An arm's elbow turns on two ball bearings with an aluminium eye between them. The part wanted here lines up the three and clamps them from above.

- Heights from the top of the upper inner ring, going down: ring 6 mm, eye 13.6 mm, ring 6 mm; 25.6 mm in all. All bores are 6 mm.
- The inner rings are 8.7 mm in diameter. Whatever lies outside them turns separately.
- From below, a cap bears on the lower ring, held by an M3 x 8 countersunk screw that reaches 5.8 mm above the cap's bearing face.
- A leaning hand loads each bearing with about 610 N sideways, in opposite directions.
- A motor that runs away can fling the elbow open onto its rubber pad. The two bearings then take 1.5 kN sideways together, 750 N each, in the same direction.
- The top shows, and hands pass over it.

It works in a dry room. Two a year.

The screw must squeeze rings and eye, never bottom on the pin. The shank is therefore 25.0 mm long in a 25.6 mm stack. It is 5.99 mm in diameter, to slide into the 6 mm bores.

Under the head a step of 8 mm diameter and 0.4 mm height bears on the inner ring alone. The head above it is 10 mm wide and only 1.2 mm high, with a chamfered edge for passing hands.

The M3 thread is 8 mm deep, more than the screw reaches. It passes the section where the lower ring meets the eye. There the runaway's 750 N at half a ring's width, 3 mm, bends the pin by 2.25 N m. With the thread taken out that is about 114 MPa. The runaway bends the pin most halfway up the eye, beyond the thread and its core hole. With the load spread evenly along rings and eye, that is 1500 N x 25.6 mm / 8 = 4.8 N m, or about 227 MPa in the solid pin. Both are light for 42CrMo4. The pin is turned and nickel-plated against rust from hands.

CAD program (FreeCAD, mm):

```python
"""Elbow pin."""

import FreeCAD as App
import Part
from FreeCAD import Vector

EYE_BOSS_D = 8
FORK_H = 25
FLANGE_FLOAT = 0.3  # the bearings' flanges stay this far off the fork that holds them, so that no scatter of the stack pulls through the balls
PIVOT_H = FORK_H + 2 * FLANGE_FLOAT
PIN_D, PIN_HEAD_D, PIN_HEAD_H, PIN_STEP, PIN_THREAD = 5.99, 10, 1.2, 0.4, 8
PIN_L = PIVOT_H - 0.6  # short, so that the cap clamps the inner rings
PITCH = {2: 0.4, 3: 0.5, 4: 0.7, 5: 0.8, 6: 1, 12: 1.5}
LEAD_IN = 0.3
Z = Vector(0, 0, 1)


def tapped(d, depth, at, into):
    """A blind thread, with its core drilled three pitches further."""
    thread = Part.makeCylinder(d / 2, depth, at, into)
    core = Part.makeCylinder((d - PITCH[d]) / 2, depth + 3 * PITCH[d], at, into)
    return thread.fuse(core)


def half_section(*points):
    """The outline (radius, height) of a turned piece."""
    outline = [Vector(r, 0, z) for r, z in points]
    return Part.Face(Part.makePolygon(outline + outline[:1]))


def make_pivot_pin(*head):
    """z = 0 bears on the upper inner ring."""
    section = half_section((0, -PIN_L), (PIN_D / 2 - LEAD_IN, -PIN_L), (PIN_D / 2, LEAD_IN - PIN_L), (PIN_D / 2, 0), (EYE_BOSS_D / 2, 0), (EYE_BOSS_D / 2, PIN_STEP), *head)
    pin = section.revolve(Vector(0, 0, 0), Z, 360)
    return pin.cut(tapped(3, PIN_THREAD, Z * -PIN_L, Z)).removeSplitter()


r, top = PIN_HEAD_D / 2, PIN_STEP + PIN_HEAD_H

result = make_pivot_pin((r, PIN_STEP), (r, top - LEAD_IN), (r - LEAD_IN, top), (0, top))
Part.show(result)
```
